- Joins a robot's upper arm tube to its much wider shoulder housing.
- Distances run from the housing's shoulder, along the arm.
- Housing: a spigot 131.9 mm across and 9 mm long, with fourteen radial M4 threads at 5.2. Its neck is 148 mm across.
- A rubber band, 11 mm wide, will cover those screws.
- Arm tube: aluminium, 108 mm outside, 100 mm bore, starting at 24. It must keep its angle to the housing for good.
- A cable clamp covers the tube from 31 to 53.
- Cables run through the middle; keep 80 mm free.
- Bending: up to 606 N m. The arm gets knocked in use.
- 300 a year.

The piece steps from 132 mm to 100 mm within 24 mm. It is round throughout, so I turn it from thick 6061 tube. A casting would need a pattern and would still be machined on every fit.

The wide end is a collar, 146 mm outside, with a 7 mm wall round the spigot. Its fourteen countersunk holes keep the screw heads under the rubber band. A cone at least 5 mm thick leads to the narrow end.

There, a sleeve reaches 30 mm into the arm tube and is bonded. With its 6 mm wall, 606 N m bends it with 606,000 / 35,500 = 17 MPa through its holes. The bore is 88 mm, enough for the cables.

A bond alone is hard to inspect and can turn while it cures. A 4 mm dowel sets the angle, and six M4 screws back the bond. All lie at 42 mm, hidden under the cable clamp.

The part in FreeCAD (millimetres):

```python
"""Shoulder flare."""

import math
import FreeCAD as App
import Part
from FreeCAD import Vector

CLEAR = {3: 3.4, 4: 4.5, 5: 5.5, 6: 6.6, 8: 8.5, 9.5: 10}
SUNK_HEAD, SUNK_DEEP = 2.24, 0.2  # ISO 10642 head over d; how far it lies under a round face
GLUE = 0.06

spigot_r, spigot_h = 66, 9  # coupling
ring_m, ring_n, ring_z = 4, 14, 5.2  # its ring of screws
floor_z = spigot_h + 0.3
end_spigot_r = 50

UPPER_D = 108
TUBE_LAP = 30
FLARE_H = 24
TUBE_BAND_W = 11
FLARE_R = 73
LAP_Z = 42
LAP_WALL = 6
LAP_M = 4
LAP_SCREWS = 6
LAP_DOWEL_D = 4
LAP_DOWEL_AT = 30


def spaced(count, start=0.0):
    return [360 * (k + start) / count for k in range(count)]


def broken(corners):
    """An outline whose corners (r, z, c) are cut back by c."""
    out = []
    for before, corner, after in zip(corners[-1:] + corners[:-1], corners, corners[1:] + corners[:1]):
        if len(corner) == 2:
            out.append(corner)
            continue
        for other in (before, after):
            part = corner[2] / math.dist(corner[:2], other[:2])
            out.append(tuple(c + (o - c) * part for c, o in zip(corner[:2], other)))
    return out


def turned(corners):
    points = [Vector(r, 0, z) for r, z in broken(corners)]
    section = Part.Face(Part.makePolygon(points + points[:1]))
    return section.revolve(Vector(0, 0, 0), Vector(0, 0, 1), 360)


def sink_d(m):
    return SUNK_HEAD * m + 2 * SUNK_DEEP


def countersunk(m):
    """A countersunk hole through a thin wall, down from the origin."""
    r, top = CLEAR[m] / 2, sink_d(m) / 2
    return turned([(0, 1), (top + 1, 1), (r, r - top), (r, -8), (0, -8)])


def outward(r, z, angle):
    """A place at radius r and height z, Z outward."""
    around = App.Placement(Vector(0, 0, 0), App.Rotation(Vector(0, 0, 1), angle))
    return around * App.Placement(Vector(r, 0, z), App.Rotation(Vector(0, 1, 0), 90))


def radial(r):
    """The places of a coupling's screws on a face of radius r, Z outward."""
    return [outward(r, ring_z, a) for a in spaced(ring_n, 0.5)]


def flare_outline(tube_d):
    """The flared end of a tube."""
    r, lap_r = FLARE_R, end_spigot_r - GLUE / 2
    return [(lap_r - LAP_WALL, FLARE_H - 3), (spigot_r - 2, floor_z + 0.7), (spigot_r, floor_z + 0.7), (spigot_r, 0, 0.4), (r, 0, 0.3), (r, TUBE_BAND_W + 2, 1),
            (tube_d / 2 + 4, FLARE_H - 5), (tube_d / 2, FLARE_H - 1), (tube_d / 2, FLARE_H), (lap_r, FLARE_H), (lap_r, FLARE_H + TUBE_LAP, 0.8), (lap_r - LAP_WALL, FLARE_H + TUBE_LAP, 0.5)]


def lap_places(r):
    """The places of a lap's dowel and screws at radius r, Z outward."""
    return [outward(r, LAP_Z, a) for a in (LAP_DOWEL_AT, *spaced(LAP_SCREWS))]


part = turned(flare_outline(UPPER_D))

sunk = countersunk(ring_m)
holes = [sunk.transformed(place.toMatrix()) for place in radial(FLARE_R)]

pin, *screws = lap_places(end_spigot_r + 1)
depth = LAP_WALL + 3
for places, hole in (([pin], LAP_DOWEL_D + 0.02), (screws, LAP_M)):
    drill = Part.makeCylinder(hole / 2, depth, Vector(0, 0, -depth))
    holes += [drill.transformed(place.toMatrix()) for place in places]

result = part.cut(holes)
Part.show(result)
```
